Two sides a year form a robot arm's upper link. Measure from the shoulder axis, x toward the elbow. Each sits on a hub with a 21.95 mm spigot and three M4 threads on a 33 mm circle, the first on x, bringing up to 24 N·m. Sprockets of 149 mm here and 60 mm at the elbow need shielding. The elbow shaft's M6 screw, at x = 228.6, must shift 0.5 mm in and 2.5 mm out. Its switch follows on M3 screws at (181.6, 3.25) and (181.6, 12.75), from 1.5 mm in to 4 mm out. M4 tie rods sit at (109, −18), (114, −51) and (196, −38), a cover's M3 screws at (54.3, 59.5) and (93.8, 53). Guide pads start 3.3 mm beyond the hub's face. With the arm upright, a switch lever at −127°, 76.5 mm out, must be pressed 3.5 mm.

The guide pads leave 3.3 mm, so I use 3 mm plate in 6061-T6. Torque passes through three screws at 16.5 mm: 24 / (3 × 0.0165) = 485 N each, or 485 / (4 × 3) = 40 MPa against the hole's side.

The outline is a belt round two circles. A radius of 76 mm covers the large sprocket and still misses the switch lever by 0.5 mm. At the elbow 39 mm covers the small one. At −127° a lobe rises 4 mm, which presses the lever the 3.5 mm asked for and saves a separate cam.

Laser cutting gives the outline, the holes and the slots: 3 mm of travel for the shaft, 5.5 mm for the switch screws. Only the 22 mm hub seat is reamed, since it alone sets the link true. The outline is deburred on both faces because hands come near it, then the plate is painted with the hub seat masked: the spigot has only 0.05 mm of play there, which a coat of paint would fill.

The model, in CadQuery:

```python
"""Upper arm plate."""

from math import asin, cos, degrees, radians, sin
import cadquery as cq

LINK = 228.6
SHOULDER_SWITCH_WAY = -37
LINK_TAKE_UP = (0.5, 2.5)
SWITCH_SET = (1.5, 1.5)
PLATE = 3
UPPER_R = 76
ELBOW_R = 39
LOBE = 4
UPPER_RODS = [(109, -18), (114, -51), (196, -38)]
COVER_SCREW = 8.5
UPPER_COVER = (44, 40)
UPPER_TAPER = degrees(asin((UPPER_R - ELBOW_R) / LINK))
HUB_SPIGOT = 22
HUB_PCD = 33
HUB_CAM_R = 26
SWITCH_GAP = 0.5
PAD_SCREWS = [(-12.75, -20.5), (-3.25, -20.5)]
CLEAR = {2: 2.4, 3: 3.4, 4: 4.5, 5: 5.5, 6: 6.6, 8: 9, 10: 11}


def polar(r, angle, x=0):
    return (x + r * cos(radians(angle)), r * sin(radians(angle)))


def ring(pcd, count, start=0):
    return [polar(pcd / 2, start + 360 * k / count) for k in range(count)]


def slots(body, d, points, travel):
    back, on = travel
    centres = [(x + (on - back) / 2, y) for x, y in points]
    return body.pushPoints(centres).slot2D(back + on + d, d).cutThruAll()


def lobed(r, way, crest=1.5, foot=10):
    """A cam's lobe on a circle of radius r, with ramps on both sides."""
    return (
        cq.Workplane("XY")
        .polyline([
            polar(r - 5, way),
            polar(r - 0.5, way - degrees(foot / r)),
            polar(r + LOBE, way - degrees(crest / r)),
            polar(r + LOBE, way + degrees(crest / r)),
            polar(r - 0.5, way + degrees(foot / r)),
        ])
        .close()
        .extrude(PLATE)
    )


def switch_place(x, r, way):
    """A microswitch whose lever looks at a cam of radius r, centred at x, from the direction way."""
    px, py = polar(r + SWITCH_GAP, way, x)
    return cq.Location((px, py, 0), (0, 0, 1), way + 90)


def placed(place, points):
    return [(place * cq.Location((x, y, 0))).toTuple()[0][:2] for x, y in points]


def cover_screws(place, cover):
    return placed(place, [(cover[0] + k * cover[1], -COVER_SCREW) for k in (0, 1)])


UPPER_EDGE = cq.Location((0, 0, 0), (0, 0, 1), -UPPER_TAPER) * cq.Location((0, UPPER_R, 0))
LINK_SWITCH = switch_place(LINK, HUB_CAM_R, 180)
HUB_HOLES = ring(HUB_PCD, 3)
TANGENT = 90 - UPPER_TAPER

plate = (
    cq.Workplane("XY")
    .moveTo(*polar(UPPER_R, TANGENT))
    .threePointArc((-UPPER_R, 0), polar(UPPER_R, -TANGENT))
    .lineTo(*polar(ELBOW_R, -TANGENT, LINK))
    .threePointArc((LINK + ELBOW_R, 0), polar(ELBOW_R, TANGENT, LINK))
    .close()
    .extrude(PLATE)
    .union(lobed(UPPER_R, SHOULDER_SWITCH_WAY - 90))  # home cam: it meets its switch when the arm is upright
)

plate = (
    plate.faces(">Z")
    .workplane(origin=(0, 0, 0))
    .pushPoints([(0, 0)])
    .hole(HUB_SPIGOT)
    .pushPoints(HUB_HOLES + UPPER_RODS)
    .hole(CLEAR[4])
    .pushPoints(cover_screws(UPPER_EDGE, UPPER_COVER))
    .hole(CLEAR[3])
)

# The next shaft is drawn outward in its slot until the link's chains are tight; its home switch follows it.
plate = slots(plate, 6.2, [(LINK, 0)], LINK_TAKE_UP)
plate = slots(plate, CLEAR[3], placed(LINK_SWITCH, PAD_SCREWS), (SWITCH_SET[0], SWITCH_SET[1] + LINK_TAKE_UP[1]))

result = plate
```
